Under a 3D printer's heated bed plate lies a 1.5 mm silicone heating mat of 406 × 330 mm that reaches 110 °C, and this part covers the mat's underside so that less heat is lost downward. From the bed's centre, with x to the right and y to the rear, it must let through a 9 mm vacuum fitting at (60, 152), 10 mm spacer washers at (±129, −146) and (±109, 146), 10 mm springs at (±129, −114) and (0, 126), and an earth terminal at (−60, 152) whose wire leaves to the rear. The bed's arms lie 9.5 mm below the plate, which a nozzle collision can push down by 5 mm; 600 sets are built a year.

What is wanted is a flat, soft layer that stands the mat's 110 °C. Silicone foam rated for 200 °C does so with margin, and it can be glued straight to the mat. One cheap die cuts the outline and all the openings in a stroke.

The thickness follows from the collision travel. Of the 9.5 mm between plate and arms, the mat takes 1.5 mm and the plate's movement 5 mm, which leaves 3 mm. Thicker foam would meet the arms before the plate had finished giving way.

The sheet covers the whole mat, 406 × 330 mm. Its eight round holes are all 12.5 mm, which clears the springs and washers by 1.25 mm all round and the vacuum fitting by 1.75 mm. At the earth terminal a 13 mm wide notch runs out through the rear edge, so the wire lies in it and is not trapped under the foam.

The part in FreeCAD (millimetres):

```python
"""Bed insulation."""

import FreeCAD as App
import Part
from FreeCAD import Vector

BED_FOAM = 3
BED_W = 424
BED_D = 348
BED_R = 20
BED_Y = -86
BED_PORT = (60, 152)
ARM_X = 129
CROSS_Y = 40
BED_POINTS = [(-ARM_X, -200), (ARM_X, -200), (0, CROSS_Y)]
HANGERS = [(s * x, y - BED_Y) for s in (-1, 1) for x, y in ((ARM_X, -232), (ARM_X - 20, 60))]
BED_EARTH = (-BED_PORT[0], BED_PORT[1])


def window(u0, u1, v0, v1, r):
    """A block through the foam's thickness, with its upright edges rounded."""
    block = Part.makeBox(u1 - u0, v1 - v0, t, Vector(u0, v0, -t))
    upright = [e for e in block.Edges if e.BoundBox.ZLength > t / 2]
    return block.makeFillet(r, upright)


def disc(d, at):
    return Part.makeCylinder(d / 2, t, Vector(at[0], at[1], -t))


def bed_plan(inset):
    w, h = BED_W - 2 * inset, BED_D - 2 * inset
    return window(-w / 2, w / 2, -h / 2, h / 2, BED_R - inset)


t = BED_FOAM

p = bed_plan(9)
holes = [disc(12.5, at) for at in [BED_PORT, *HANGERS, *[(x, y - BED_Y) for x, y in BED_POINTS]]]
p = p.cut(holes)
p = p.cut(window(-6.5, 6.5, -6.5, 30, 5).translated(Vector(*BED_EARTH, 0)))  # the earth wire leaves to the rear

result = p
Part.show(result)
```
